Oil scraped from one face of a skimmer disk has to be caught and led by gravity to a cross chute. This part does that on the left side.

Take the disk's middle plane and the supporting post's rear face as datums, in a frame leaning 11° so that the part runs downhill to the front. The part hangs from the post and from a bridge reaching 36 mm forward of that face. Oil should leave level with the bridge's front, and a welded plate closes the rear. Keep 17 mm from the disk's middle plane.

The wiper lies at 45° to the disk on two swaged standoffs, 57.5 and 125.5 mm behind the post's rear face. Their shanks are 6.5 mm, their bodies 10 mm across and 8 mm high. The wiper is 92 mm long and reaches 10 mm below the standoffs' centres.

A hand may push down with 100 N on the rear end, some 140 mm behind the post. Fluid reaches 75 °C. Quantity: 500 a year.

A 90° V, laser cut and bent once, gives a wall parallel to the wiper and a corner where the oil gathers. Legs of 37 mm leave room for the standoffs and for the wiper's lower edge above the corner. The length is 177 mm, before the rear plate is welded on.

Bending is mild in the channel itself: 14,000 N mm over a section modulus of about 730 mm³ at the lips is 19 MPa. The weld at the post is another matter. I estimate 250 MPa there, still to be tested, which S235 would not bear. So the sheet is S355, 3 mm thick, with an inside bend radius of 6 because a tighter bend may crack it.

The two 6.5 mm holes are 68 mm apart and 8.5 mm below the wall's lip. A standoff's body then stays 3.5 mm inside the lip and well clear of the bend. At the open end the lips' corners are rounded to 2 mm.

CAD program (build123d, mm):

```python
"""Left trough, drawn with the wiper's wall flat on z = 0 and the open end toward -y.

The origin is the corner of the outer faces, halfway along: 52.5 mm behind the post's rear face.
"""

from build123d import *

TROUGH_T = 3
TROUGH_R = 6  # inside radius; the troughs' S355 may crack in a tighter bend
TROUGH_LEG = 37
TROUGH_L = 177
LIP_R = 2  # corners at the open ends of troughs and chute
WIPER_PITCH = 68
WIPER_SHIFT = 39
WIPER_SEAT = TROUGH_LEG - 8.5
SHANK_D = 6.5


def bent_section(leg_x, leg_y, thick, radius):
    """One square bend, about the corner of its outer faces."""
    with BuildSketch() as section:
        Polygon((0, 0), (leg_x, 0), (leg_x, thick), (thick, thick), (thick, leg_y), (0, leg_y), align=None)
        fillet(section.vertices().sort_by_distance((0, 0, 0))[0], radius + thick)
        fillet(section.vertices().sort_by_distance((thick, thick, 0))[0], radius)
    return section.sketch


def wiper_holes(side):
    """On a trough's inner wall; side is 1 for the left trough and -1 for the right."""
    return [(WIPER_SEAT, side * WIPER_SHIFT + k * WIPER_PITCH / 2) for k in (-1, 1)]


leg = TROUGH_LEG
length = TROUGH_L
thick = TROUGH_T
radius = TROUGH_R
side = 1
holes = wiper_holes(1)

with BuildPart() as vee:
    with BuildSketch(Plane.XZ):
        add(bent_section(leg, leg, thick, radius))
    extrude(amount=length / 2, both=True)
    mouth = vee.faces().sort_by(Axis.Y, reverse=side < 0)[0]
    fillet(mouth.edges().sort_by(SortBy.LENGTH)[:2], LIP_R)
    if holes:
        with Locations(holes):
            Hole(SHANK_D / 2)

result = vee.part
```
